An aircraft lands on the tips of its three fins, and each tip needs a foot that can be replaced after hard landings; allow for 30 a year. The fin is a carbon blade of 32 by 4.5 mm aerofoil section, cut square at the tip, and it may be drilled. On the ground it leans 40° from the vertical, edge-on, with its tip outward. One foot takes up to 65 N straight up from a hard floor. When folded, the fin hangs upright in a launch tube whose wall is 21 mm from the blade's centre line, and the foot may reach 30 mm past the blade's tip.

Of the 65 N, 65 × cos 40° = 50 N runs along the blade. The blade's tip therefore stands on the floor of a pocket 23 mm deep. The other 65 × sin 40° = 42 N pushes the foot outward across the blade. The screw has less play than the pocket's edges, so it takes this as well as keeping the foot on: over the 2.5 mm of nylon between head, blade and nut that is 42 / (3 × 2.5) = 5.6 MPa, about an eighth of PA12's strength. PA12 is tough enough for hard floors, and printing gives the fitted pocket without tooling.

The foot is 36 mm wide, 12 mm thick and 44 mm long, so 21 mm of nylon lies beyond the tip. Its widest point is 18 mm from the blade's centre line, inside the launch tube.

The sole is a facet cut at 40°, so it lies flat when the fin is out. The outer corner is bevelled away.

The pocket has 0.3 mm of play at the blade's edges, and one of its faces lies against the blade. One M3 screw crosses foot and blade, with its head below the surface and its nut flush. The blade is drilled 3.1 mm through its first foot, pushed home, so the holes line up. Later feet go on the same hole: with 3.4 mm in the foot, the M3 screw has (0.4 + 0.1) / 2 = 0.25 mm of play each way for the printer's scatter. A foot that is further out has its own hole eased, not the blade's.

The model, in CadQuery:

```python
"""Foot. Its top is at z = 0; the sole lies flat when the fin is open."""

from math import cos, radians, tan
import cadquery as cq

CLEAR = {2: 2.4, 2.5: 2.9, 3: 3.4, 4: 4.1}  # clearance holes, by thread size
NUT_AF = {3: 5.5, 4: 7, 5: 8}
LEAD_IN = 0.4  # round the pocket's mouth
PRINT_PLAY = 0.3  # a side, wherever a printed pocket takes another piece
FIN_SWING = 40
SOCKET_W = 26
FIN_BLOCK_HALF = 18
FIN_CHORD = 32
FIN_T = 4.5
FIN_NOSE_T = 2.6
FIN_SCREW_X = 4.5
HEAD_WAY_D = 6
FOOT_NUT_Y = 3.6
FOOT_HEAD_Y = -4
FOOT_L, FOOT_T, FOOT_SIDE, FOOT_TOE, FOOT_SOLE, FOOT_POCKET, FOOT_SCREW = 44, 12, 26, -3, -13, 23, 16


def blade_fixing(z, head_y, nut_y):
    """What a holder loses for its screw: the head's way in from -y, the shank's hole and the nut's pocket."""
    head = cq.Workplane("XZ", origin=(FIN_SCREW_X, head_y, z)).circle(HEAD_WAY_D / 2).extrude(SOCKET_W)
    shank = cq.Workplane("XZ", origin=(FIN_SCREW_X, head_y, z)).circle(CLEAR[3] / 2).extrude(-SOCKET_W)
    nut = (
        cq.Workplane("XZ", origin=(FIN_SCREW_X, nut_y, z))
        .polygon(6, (NUT_AF[3] + 0.3) / cos(radians(30)))
        .extrude(-SOCKET_W)
    )
    return head.union(shank).union(nut)


half, fixing = FIN_BLOCK_HALF, blade_fixing(-FOOT_SCREW, FOOT_HEAD_Y, FOOT_NUT_Y)
heel = (half + FOOT_SOLE) * tan(radians(FIN_SWING))

# its +y wall lies on the blade
pocket = (
    cq.Workplane("XY", origin=(0, -PRINT_PLAY, 0))
    .rect(FIN_CHORD + 2 * PRINT_PLAY, FIN_T + 2 * PRINT_PLAY)
    .extrude(-FOOT_POCKET)
    .edges("|Z")
    .fillet(FIN_NOSE_T / 2)
)
mouth = cq.selectors.BoxSelector(
    (-half + 1.5, -FIN_T / 2 - 1, -0.1), (half - 1.5, FIN_T / 2 + 1, 0.1), boundingbox=True
)

result = (
    cq.Workplane("XZ")
    .polyline([
        (-half, -2),
        (-half, heel - FOOT_L),
        (FOOT_SOLE, -FOOT_L),
        (FOOT_TOE, -FOOT_L),
        (half, -FOOT_SIDE - 1),
        (half, -2),
        (half - 1, 0),
        (1 - half, 0),
    ])
    .close()
    .extrude(FOOT_T / 2, both=True)
    .faces("|Y")
    .edges()
    .chamfer(1)
    .cut(pocket)
    .edges(mouth)
    .chamfer(LEAD_IN)
    .cut(fixing)
)
```
